Design the part that joins an operator's console to the top of its post.

Let the post's axis and its top end be zero. The post is a tube, 57 mm outside and 49 mm inside, that ends square. The console's back plate is upright, 35 mm in front of the axis, and has a window 72 mm wide, from 4 to 56 mm high, for cables. The button box on the plate's front spans from -5 to 64 mm, and our part should not show above or below it. Four 5 mm cables come up inside the post and have to turn forward through the window without being pinched. The rear is closed by a flat cap.

A person leaning on the shelf puts 300 N on it, 228 mm ahead of the axis. All joints may be welded. One per console.

Rectangular tube already has the shape: 80 x 60 mm with a 3 mm wall in S235, laid with its bore pointing forward and sawn to 69 mm. The post is welded to its underside, the console's plate to its front end and the cap to its rear.

At 80 mm the flat underside is wide enough for the 57 mm post with its weld. The length reaches 7 mm past the post in front and 5.5 mm behind, so plate and cap brace the thin wall close to where the 68 N m from a leaning person comes in. Being 60 mm high, it hides behind the button box.

A 40 mm hole through the lower wall opens into the post's bore. Cables rise through it and turn forward in a space 74 mm wide and 54 mm high, which lines up with the window.

The part in CadQuery (millimetres):

```python
"""Post head. x and y run from the post's axis, with the front toward -y; z runs up from the floor, so the post's top end is at z = 795."""

import cadquery as cq

STRAP = 4.76
POST_HEAD_W = 80
POST_HEAD_Z = (795, 855)
POST_HEAD_END = 34
POST_HEAD_WALL = 3
DESK_Y = (-96, -40)


def hollow(span, width, zs, wall):
    """Rectangular tube with corners of twice its wall."""
    length = span[1] - span[0]
    height = zs[1] - zs[0]
    plane = cq.Workplane("XZ", origin=(0, span[1], (zs[0] + zs[1]) / 2))
    outside = plane.rect(width, height).extrude(length).edges("|Y").fillet(2 * wall)
    inside = plane.rect(width - 2 * wall, height - 2 * wall).extrude(length).edges("|Y").fillet(wall)
    return outside.cut(inside)


ARM_TOP = POST_HEAD_Z[0]

head = hollow((DESK_Y[1] + STRAP, POST_HEAD_END), POST_HEAD_W, POST_HEAD_Z, POST_HEAD_WALL)
head = head.cut(cq.Workplane("XY", origin=(0, 0, ARM_TOP)).circle(40 / 2).extrude(2 * POST_HEAD_WALL))

result = head
```
